To teach a welding robot, the welder takes hold of a handle under the robot's grip and pushes the arm where it should go. A force sensor above the handle feels the push.

What the handle has to suit:
- The sensor's measuring plate, Ø61, facing down. It has three M4 threads, 9 mm deep, on a 50 mm circle and 120° apart.
- A gloved hand; about 100 mm of grip.
- Pushes from any side, up to the sensor's limit of 200 N, at the very end in the worst case.
- Its mass counts against the robot's 3 kg payload.
- The screws must go in from below with a straight key.

We make 300 a year.

Acetal turned from bar is the simple answer at 300 a year: no mould, a smooth grip and low mass. The piece weighs about 117 g, where aluminium would take 224 g of the payload.

A Ø62 flange, 9 mm thick, covers the sensor's plate. M4 × 16 screws through it reach 7 mm into the 9 mm threads. The three 4.5 mm holes lie 25 mm from the axis, so the screw heads stand clear of the stick and a straight key reaches them.

The stick is 101 mm long and tapers from Ø28 at the flange to Ø25 at the tip, thickest where the bending is greatest. A push of 200 N at the tip gives 200 × 101 / 2,155 = 9.4 MPa at the root, a small part of what acetal bears. A 5 mm fillet there spreads the stress, and it ends 2.5 mm short of the screw heads. The tip has a 1 mm chamfer for the hand.

The part in CadQuery (millimetres):

```python
"""Guiding stick."""

import math
import cadquery as cq

CLEAR = {2: 2.4, 2.5: 2.9, 3: 3.4, 4: 4.5, 5: 5.5, 6: 6.6}
LEAD = 0.5  # lead-in chamfer
STICK_FLANGE, STICK_FLANGE_T, STICK_D, STICK_TIP_D, STICK_L, STICK_SCREW_R, STICK_SCREWS = 62, 9, 28, 25, 110, 25, (88, 208, 328)
STICK_BLEND = 5


def polar(r, angle):
    return r * math.cos(math.radians(angle)), r * math.sin(math.radians(angle))


root = (STICK_D / 2, -STICK_FLANGE_T)
result = (
    cq.Workplane("XZ")
    .polyline([(0, -STICK_L), (STICK_TIP_D / 2, -STICK_L), root, (STICK_FLANGE / 2, -STICK_FLANGE_T), (STICK_FLANGE / 2, 0), (0, 0)])
    .close()
    .revolve(360, (0, 0, 0), (0, 1, 0))
    .edges(cq.selectors.RadiusNthSelector(1))
    .fillet(STICK_BLEND)
    .edges(cq.selectors.RadiusNthSelector(-1))
    .chamfer(LEAD)
    .faces("<Z")
    .edges()
    .chamfer(1)
    .faces(">Z")
    .workplane(origin=(0, 0, 0))
    .pushPoints([polar(STICK_SCREW_R, a) for a in STICK_SCREWS])
    .hole(CLEAR[4], STICK_FLANGE_T)
)
```
